A customer must be able to take the fan of a processor cooler off and put it back by hand, and one of these on each side (400,000 a year) pulls it against the fins with at least 3 N at each corner; the fan weighs under 200 g and hangs sideways. From the fan's axis and the fins' front face, the fan's front is 27 mm ahead, or 25 mm with a plain replacement fan, and has 4.3 mm holes 52.5 mm to the side and 52.5 mm up and down. Each side of the fins, 59.5 mm out, has a full-height groove with its floor 55 mm out, from 9.7 to 14.6 mm behind the front face, and its front wall leans 34 degrees so that a forward pull draws inwards; nothing may stand further out than 70 mm.

Pull, spring and handle can all be one piece of wire, here 1.4 mm stainless spring steel 301, bent on a wire former with a single radius of 2.1 mm.

Each end is a hook that reaches about 6 mm into a front hole. From there the wire runs back along the fan's side, 61 mm from the axis, and slopes in towards the middle. Two straight runs, 14.4 mm long between their corners, drop into the groove, where the leaning wall holds them. Between them a loop about 17 mm wide stands out to 63.1 mm for a finger. Pulling it back and outwards frees the clip.

The wire is bent 9 mm shorter than it sits. Each hook pulls 29 mm beyond the end of its run in the groove, and bends some 50 mm of wire between the sloping arm and the loop's middle. With a bending stiffness of 9,100 N mm² for 1 mm wire, that would yield 29² x 50 / 9,100 = 4.6 mm per newton, and the arm itself 1.4 mm more. So 1 mm wire would give only 9 / 6 = 1.5 N a hook, half of the 3 N asked at each corner. A plain fan, 2 mm thinner, would leave 7 mm of pull, about 1.2 N a hook. The 1.4 mm wire is 3.8 times as stiff: by the same estimate that gives 5.8 N a hook, and 4.5 N with a plain fan. Both pulls need a trial. To free a clip, a finger pulls its middle some 2.3 mm further back, against about 2 x 11.3 x 3.8 / 6 = 14 N, which a hand can well do. The thicker wire needs the 2.1 mm bends, and the corner before the groove lies far enough back for its wide bend to clear the fins' edge by 0.1 mm. The model below draws the wire stretched as it sits, not in the shorter shape to which it must be bent. Both halves are alike, so one clip fits either side.

CAD program (CadQuery, mm):

```python
"""Fan clip, drawn stretched as it sits on the cooler; the wire is bent 9 mm shorter than this, to give the pull.

x runs out and z up from the fan's axis; y runs to the rear, with the fins' front face at y = -23.
"""

import math

import cadquery as cq

WIRE_D, WIRE_R, CLIP_X = 1.4, 2.1, 61
# The corner before the groove lies well back, so that its bend clears the fins' edge
CLIP = [(53.7, -44, 51.9), (53.7, -51.1, 51.9), (CLIP_X, -51.1, 50.7), (CLIP_X, -39, 50.7), (CLIP_X, -36.7, 33.6),
        (CLIP_X, -22.3, 22.8), (CLIP_X, -5.5, 22.8), (55.8, -11.9, 22.8), (55.8, -11.9, 8.4), (62.4, -4.3, 8.4)]
CLIP_PATH = CLIP + [(x, y, -z) for x, y, z in reversed(CLIP)]


def fillet_polyline(points, radius):
    """A wire through the points, with its corners rounded."""
    points = [cq.Vector(*p) for p in points]
    edges, start = [], points[0]
    for before, corner, after in zip(points, points[1:], points[2:]):
        back, ahead = (before - corner).normalized(), (after - corner).normalized()
        setback = radius / math.tan(back.getAngle(ahead) / 2)
        arc_start, arc_end = corner + back * setback, corner + ahead * setback
        edges.append(cq.Edge.makeLine(start, arc_start))
        edges.append(cq.Edge.makeTangentArc(arc_start, back * -1, arc_end))
        start = arc_end
    edges.append(cq.Edge.makeLine(start, points[-1]))
    return cq.Wire.assembleEdges(edges)


clip = (
    cq.Workplane("XZ", origin=CLIP[0])
    .circle(WIRE_D / 2)
    .sweep(fillet_polyline(CLIP_PATH, WIRE_R), transition="transformed")
)

result = clip
```
